- Holds a plastic position drum on the end of a steel valve shaft, and covers the hole in the drum.
- Datum: the drum's flat top, Ø21.5.
- Shaft: its end lies 0.5 mm below the datum, with an M6 thread 17 mm deep. A slot 4 mm wide and 4 mm deep crosses the end.
- Hole in the drum: Ø17.2 with two flats, so the head has to bridge it.
- Load: only its own tightening and an occasional knock.
- Taken off now and then with an ordinary screwdriver, when a switch box goes on.
- Rain and sun, -20 to 80 °C.
- 10,000 a year.

A bought M6 screw would need a large cap washer to close the hole. One moulding in ASA does both and can't rust into the shaft. ABS would turn chalky and brittle in the sun, and the head sits out in it. ASA stands the weather and moulds much like ABS.

The head is Ø20.5, so its rim rests on the drum outside the hole. It is domed, 6 mm high, with nothing to snag on, and hollowed underneath so that only the rim bears. Two crossed slots, 1.6 wide and 2 deep, take a flat blade in either direction.

The shank reaches 15.5 mm down. The shaft's slot cuts away the first few turns, and this leaves 11 mm of thread below it, plenty for a plastic screw that carries next to nothing. A core pin leaves the shank hollow, with up to 2 mm of wall, so the thread doesn't sink as it cools.

The model, in build123d:

```python
"""Indicator screw, moulded in ASA."""

from build123d import *

DOME_SCREW, DOME_SCREW_HEIGHT, DOME_SLOT, DOME_SHANK = 20.5, 6, (1.6, 2), 15.5
HANGING = (Align.CENTER, Align.CENTER, Align.MAX)

radius = DOME_SCREW / 2
with BuildPart() as screw:
    with BuildSketch(Plane.XZ):
        with BuildLine():
            Polyline((0, DOME_SCREW_HEIGHT), (0, 2), (1, 2), (1.35, -DOME_SHANK), (2.4, -DOME_SHANK), (3, 0.6 - DOME_SHANK), (3, 2.2), (5.5, 2.2), (radius - 2, 0), (radius, 0), (radius, 0.5))
            TangentArc((0, DOME_SCREW_HEIGHT), (radius, 0.5), tangent=(1, 0))
        make_face()
    revolve(axis=Axis.Z)
    with Locations((0, 0, DOME_SCREW_HEIGHT)), PolarLocations(0, 2, angular_range=180):
        Box(DOME_SCREW, *DOME_SLOT, align=HANGING, mode=Mode.SUBTRACT)

result = screw.part
```
